- Covers the back of a small ground feeler at a mower's corner, and leads its cable away.
- Datum: the feeler's pivot axis on the cheek's back face; y up.
- Cheek: 4.5 mm thick, 20 mm wide, top at y 15, half round below the pivot. A window 5.4 mm wide, from y 3 to 13, must be covered but for the cable's way in.
- Two 2.2 x 19 mm screws at x ±5.8, y 10.5 pass through the cap, the cheek and a 1 mm circuit board, and need about 5 mm of thread in a housing beyond.
- Cable: 2.6 mm sleeve, leaving square to the cheek at y 11. Its plug, 9.9 mm wide, is already on.
- A neighbouring foot stands 10.5 mm to one side.
- Rain, splashes and sun; water must run out.
- 12,000 a year.

ASA stands the sun, and a hollow cap is simple to mould: it parts at its open face, and one core forms hollow, holes and slot.

The screws set the thickness. Of their 19 mm, 8 mm of cap, 4.5 mm of cheek and 1 mm of board leave 5.5 mm for the housing.

The cable's plug would not pass a round hole, so a slot, 2.7 mm wide at its narrowest, runs in from the top edge. The sleeve is laid into it from above and rests at y 11, between the screws.

The upper block is 18 mm wide. Below it a second block, 20 mm wide and 10 mm deep, carries the cover down to y −8 and still clears the foot. The lower block, and the upper one as far as its screws, are hollowed to 1.6 mm walls, to save material. Water that gets in leaves by a 2 mm hole drilled across the bottom of the lower hollow. A small notch runs in from the seat on each side.

The part in build123d (millimetres):

```python
"""Sensor cap. Covers the back of a feeler and guides its lead; the housing's two screws hold it.
x and y count from the pivot, y up. The cheek's back face is at z 121.5, and the cap reaches from there toward lower z."""

import math
from build123d import *

FEELER_Z = 32
FEELER_W = 20
FEELER_TOP = 47
FEELER_IN = 126
FEELER_WALL = 1.6
FEELER_SCREWS = [(-5.8, 10.5), (5.8, 10.5)]  # from the pivot
CHEEK_T, CAP_T, CAP_W, CAP_LOW = 4.5, 8, 18, -8
CAP_STEP, CAP_STEP_T, CAP_NOTCH, CAP_NOTCH_L, CAP_DRAIN_D, CAP_DRAIN_Y = 3, 10, (7.5, 9), 4, 2, -5  # its lower block, the notch in each side, and the drain
LEAD_Y = 11
SLEEVE_D = 2.6  # of the feeler's cable
BASE = (Align.CENTER, Align.CENTER, Align.MIN)


def lean(height, degrees):
    return height * math.tan(math.radians(degrees))


def boss(d, z0, z1, draft=0.7, mode=Mode.ADD):
    """A drafted round, at each current location, from its root at z0 to its tip at z1, where it is d across."""
    root, tip, h = d / 2 + lean(abs(z1 - z0), draft), d / 2, abs(z1 - z0)
    with Locations((0, 0, min(z0, z1))):
        Cone(*((root, tip) if z1 > z0 else (tip, root)), h, align=BASE, mode=mode)


def rod(d, z0, z1, mode=Mode.ADD):
    """A plain round, at each current location."""
    with Locations((0, 0, min(z0, z1))):
        Cylinder(d / 2, abs(z1 - z0), align=BASE, mode=mode)


def tray(xs, ys, corner, z0, z1, draft):
    """A round-cornered solid that has these sizes at z0 and narrows toward z1 by the draft."""
    with BuildPart() as solid:
        for z, less in ((z0, 0), (z1, lean(abs(z1 - z0), draft))):
            with BuildSketch(Plane.XY.offset(z)), Locations((sum(xs) / 2, sum(ys) / 2)):
                RectangleRounded(abs(xs[1] - xs[0]) - 2 * less, abs(ys[1] - ys[0]) - 2 * less, corner - less)
        loft(ruled=True)
    return solid.part


CAP_SEAT = FEELER_IN - CHEEK_T


def cap_slots():
    """The lead is laid into the slot from above, with its plug on; a notch runs in from the seat on each side."""
    r, half = SLEEVE_D / 2 + 0.05, CAP_W / 2
    with BuildPart() as slots:
        add(tray((-r, r), (LEAD_Y - r, FEELER_W), r - 0.1, CAP_SEAT - CAP_T, CAP_SEAT, -2))
        for way in (-1, 1):
            add(tray((way * (half - 0.8), way * (half + 2)), CAP_NOTCH, 0.4, CAP_SEAT, CAP_SEAT - CAP_NOTCH_L, 1))
    return slots.part


def cap_moulding():
    seat, half, wide, t = CAP_SEAT, CAP_W / 2, FEELER_W / 2, FEELER_WALL
    with BuildPart() as cap:
        add(tray((-half, half), (CAP_LOW + t, FEELER_TOP - FEELER_Z), 2, seat, seat - CAP_T, 1))
        fillet(cap.edges().group_by(Axis.Z)[0], 0.8)
        add(tray((-wide, wide), (CAP_LOW, CAP_STEP), 1.5, seat, seat - CAP_STEP_T, 1))
        fillet(cap.edges().group_by(Axis.Z)[0], 0.8)
        add(tray((t - half, half - t), (0, LEAD_Y - 4), 0.8, seat, seat - CAP_T + t, 1), mode=Mode.SUBTRACT)
        add(tray((t - wide, wide - t), (CAP_LOW + t, CAP_STEP - t), 0.6, seat, seat - CAP_STEP_T + t, 1), mode=Mode.SUBTRACT)
        with Locations(*FEELER_SCREWS):
            boss(2.4, seat, seat - CAP_T, 0.6, Mode.SUBTRACT)
        add(cap_slots(), mode=Mode.SUBTRACT)
    return cap.part


with BuildPart() as cap:
    add(cap_moulding())
    with Locations(Location((0, CAP_DRAIN_Y, CAP_SEAT - CAP_STEP_T / 2), (0, 90, 0))):
        rod(CAP_DRAIN_D, -FEELER_W, FEELER_W, Mode.SUBTRACT)

result = cap.part
```
